- Door of a reader's plate port. An outgoing tray pushes it open; light springs lift it back.
- Datum: hinge axis and middle of the width, flap shut, mm.
- Frame recess: 194 wide, floor 4.5 behind the axis, lower wall 4.3 below, upper wall 43.7 above; corner radius 2.2. The cabinet's face is 3.5 ahead.
- Hinge pins: 2 thick, reaching 14 in from each side wall.
- Springs round the pins at x ±89.5: coils 4.4 thick, 7.7 long, 0.6 wire, one leg to the flap.
- Foam on the floor, from 3.5 to 43 above the axis, is to be squeezed to 1.5.
- Frame magnet, 6×3, at x -89, 36.5 up, face 4.2 behind the axis. Reed sensor at x 89, same height.
- The tray pushes with about 10 N at x -86.5, 20 up, and turns the flap by 82°.
- 400 a year; ethanol wipes.

The springs are light, so the flap must be too. Milled from aluminium, 193 x 46 x 6 mm, it weighs 0.14 kg. Lying open it asks 1.4 N x 20 mm = 28 N mm of them; steel would ask nearly three times that.

Six millimetres, centred on the axis, put its back 1.5 mm from the recess floor, as the foam needs. They also hold a 3 mm deep magnet with 3 mm of metal left in front. This magnet sits 2.5 mm to the side of the tray's push, so breaking it free hardly twists the flap. A smaller magnet at the other end works the reed sensor.

The lower edges are chamfered by 1.7 mm. Square ones would sweep 4.2 mm from the axis, but the recess's round corners leave only 3.5 mm under the flap's ends. Chamfered, they sweep 3.3 mm.

Two notches, 9 mm wide, make room for the springs. Holes of 2.1 mm turn freely on the pins. The surface is anodised purple.

The part in CadQuery (millimetres):

```python
"""Flap."""

import math
import cadquery as cq

MAGNET_T = 3
MAGNET_SEAT = 6.1
SMALL_MAGNET = 3
SMALL_SEAT = 3.1
FLAP_Z = 68.3
FLAP_L = 43
FLAP_T = 6
FLAP_W = 193
FLAP_SPRING_X = (-89.5, 89.5)
COIL_R = 1.9
COIL_PITCH = 0.65
COIL_TURNS = 11
CORNER_4 = 2.2
HEEL = 1.7
FLAP_CATCH = (-89, 104.8)
FLAP_SENSOR = (-FLAP_CATCH[0], FLAP_CATCH[1])
CARRIER_Z = 77

FLAP_OPEN = math.degrees(math.acos((CARRIER_Z - FLAP_Z) / math.hypot(FLAP_L, FLAP_T / 2)) + math.atan2(FLAP_T / 2, FLAP_L))  # its tip under the carrier
COIL_ANGLE = 360 * COIL_TURNS - 90 + FLAP_OPEN


def coil_ends(x):
    """Where the fixed and the moving end of a flap spring lie along the hinge."""
    length = COIL_PITCH * COIL_ANGLE / 360
    return x - length / 2, x + length / 2


def magnet_seat(d, depth, place):
    """A blind seat in the back of the flap."""
    x, z = place
    return cq.Workplane("XZ", origin=(x, FLAP_T / 2, z - FLAP_Z)).circle(d / 2).extrude(depth)


spring_slots = (
    cq.Workplane("XZ")
    .pushPoints([(x, -3) for x in FLAP_SPRING_X])
    .rect(9, 13)
    .extrude(FLAP_T, both=True)
    .edges("|Y")
    .fillet(CORNER_4)
)

flap = (
    cq.Workplane("XY", origin=(0, 0, -FLAP_T / 2))
    .box(FLAP_W, FLAP_T, FLAP_L + FLAP_T / 2, centered=(True, True, False))
    .edges("|Y and >Z")
    .fillet(2)
    .cut(spring_slots)
    .faces("<Z")
    .edges("|X")
    .chamfer(HEEL)
)

flap = flap.cut(magnet_seat(MAGNET_SEAT, MAGNET_T, FLAP_CATCH))
flap = flap.cut(magnet_seat(SMALL_SEAT, SMALL_MAGNET, FLAP_SENSOR))

for s in (-1, 1):
    flap = flap.cut(cq.Workplane("YZ", origin=(s * FLAP_W / 2, 0, 0)).circle(2.1 / 2).extrude(-s * 15))

flap = flap.cut(
    cq.Workplane("XY", origin=(0, 0, 2.5))
    .pushPoints([(coil_ends(x)[1], COIL_R) for x in FLAP_SPRING_X])
    .circle(1 / 2)
    .extrude(8)
)

result = flap
```
